The door of a benchtop oven is a shallow steel pan, 1.5 mm thick, with a large window. Beside the window little metal is left, and the latch pulls there. This part stiffens that strip from inside.

Datum: the door's centre, on the pan's inner face.
- Pan: 403 high inside. Along its top and bottom edges, lips are folded back over the inside. Their free edges are 191 from the centre, their undersides 18.2 above the datum face.
- Sideways, the window's seal ends at 139.5 and the latch's washer begins at 187.
- A liner's fittings over the strip leave 18.9 above the datum face.
- The latch pulls with 80 N at mid-height, toward the cabinet. The door must not twist or bow enough to upset its seal.
- It must stay fixed for the door's life; the pan is painted after it goes in.
- 2,000 a year.

A flat strip would add weight but little stiffness. A hat section welded to the pan closes a box, and a box resists both bending and twist.

The free band is 47.5 mm wide. The hat takes 44: a 22 mm crown with an 11 mm flange on each side for spot welds. It is 17.8 high, which slips under the lips with 0.4 mm to spare. At 394 long it laps each lip by 6 mm, where it is welded too, so the box is tied to the pan's edges.

DC01 of 1 mm is enough. As a beam over its own length, the hat alone sees 80 × 394 / 4 = 7.9 N·m and bends by about 0.13 mm; the pan's face helps further. Four folds on a press brake make it, so no tool is needed.

The model, in build123d:

```python
"""Door stile. A hat section, spot-welded to the pan beside the latch and lap welded under its lips: the closed section keeps the door from twisting.
The origin lies on the pan's inner face, 163 from the door's centre toward the latch; y runs along the door's height, z toward the cabinet."""

from build123d import *

SHEET = 1
DOOR_H = 406
DOOR_LIP = 12
STILE_L = DOOR_H - DOOR_LIP
STILE_W = 22
STILE_H = 17.8
STILE_FLANGE = 11


def bent(points, t, r=None):
    """Section of folded sheet: the points follow one face, the metal lies to their left, r is the inside radius."""
    r = r or t
    line = [Vector(p) for p in points]
    ways = [(b - a).normalized() for a, b in zip(line, line[1:])]
    lefts = [Vector(-way.Y, way.X) for way in ways]
    other = [p + (a + b) * (t / (1 + a.dot(b))) for p, a, b in zip(line, lefts[:1] + lefts, lefts + lefts[-1:])]
    with BuildSketch() as section:
        Polygon(*line, *other[::-1], align=None)
        for k in range(1, len(line) - 1):
            outer, inner = (line[k], other[k]) if ways[k - 1].cross(ways[k]).Z > 0 else (other[k], line[k])
            fillet(section.vertices().sort_by_distance(outer)[0], r + t)
            fillet(section.vertices().sort_by_distance(inner)[0], r)
    return section.sketch


half = [(STILE_W / 2 + STILE_FLANGE, SHEET), (STILE_W / 2, SHEET), (STILE_W / 2, STILE_H)]
with BuildPart() as stile:
    extrude(Plane.XZ * bent(half + [(-x, y) for x, y in half[::-1]], SHEET), STILE_L / 2, both=True)

result = stile.part
```
